A round cap closes the motor room in a painting robot's elbow. The joint between cap and housing must keep paint mist and spray out (IP54) and hold 1 to 2 kPa of air in.

- Housing face: flat, milled, about 154 mm outside and 140 mm inside, with a 14 mm round boss at each screw.
- Cap rim: about 154 mm outside and 142 mm inside, with bosses inward at its screws.
- Four M5 screws on a 140 mm circle, at 45° to the cap's axes.
- The closed joint is to be 1.2 mm thick.
- Traces of gear grease inside; the cap comes off for service.
- 300 a year.

The land between cap and housing is only about 6 mm wide, and the screws sit on its inner edge. I therefore make a narrow ring, 153.6 mm outside and 141 mm inside, with a 13 mm round ear at each screw. The ears keep rubber all round the 5.5 mm holes, so air can't leak along a screw, and they place the ring while the cap goes on.

The sheet is 1.5 mm thick. Squeezed to 1.2 mm it gives up 20%, enough to take up the milled faces under light screws. Nitrile rubber stands the grease, and only its thin outer edge meets the mist. At 300 a year I cut it by laser from sheet and save the cost of a die.

CAD program (FreeCAD, mm):

```python
"""Elbow cap gasket."""

import math
import FreeCAD as App
import Part
from FreeCAD import Vector

GASKET_SHEET = 1.5
CLEAR = {3: 3.4, 4: 4.5, 5: 5.5, 6: 6.6, 8: 9, 10: 11, 12: 14}


def sin(a):
    return math.sin(math.radians(a))


def cos(a):
    return math.cos(math.radians(a))


def ring(pcd, count, start=0, about=(0, 0)):
    """Points on a bolt circle."""
    return [Vector(about[0] + pcd / 2 * cos(start + k * 360 / count), about[1] + pcd / 2 * sin(start + k * 360 / count), 0) for k in range(count)]


ELBOW_CAP_DEPTH = 21
ELBOW_CAP_EDGE = 8
J3_DRUM = 158
ELBOW_CAP = (J3_DRUM - 4, ELBOW_CAP_DEPTH, ELBOW_CAP_EDGE, 140, 45, 6)


def disc(d, centre=Vector(0, 0, 0)):
    return Part.makeCylinder(d / 2, GASKET_SHEET, centre)


def gasket(outer, inner, holes, m, ear):
    # The ears stay standing in the opening, around the screw holes
    opening = inner.cut([disc(ear, p) for p in holes])
    sheet = outer.cut(opening)
    sheet = sheet.cut([disc(CLEAR[m], p) for p in holes])
    return sheet.removeSplitter()


sizes = ELBOW_CAP

d, _, _, pcd, start, _ = sizes

result = gasket(disc(d - 0.4), disc(d - 13), ring(pcd, 4, start), 5, 13)
Part.show(result)
```
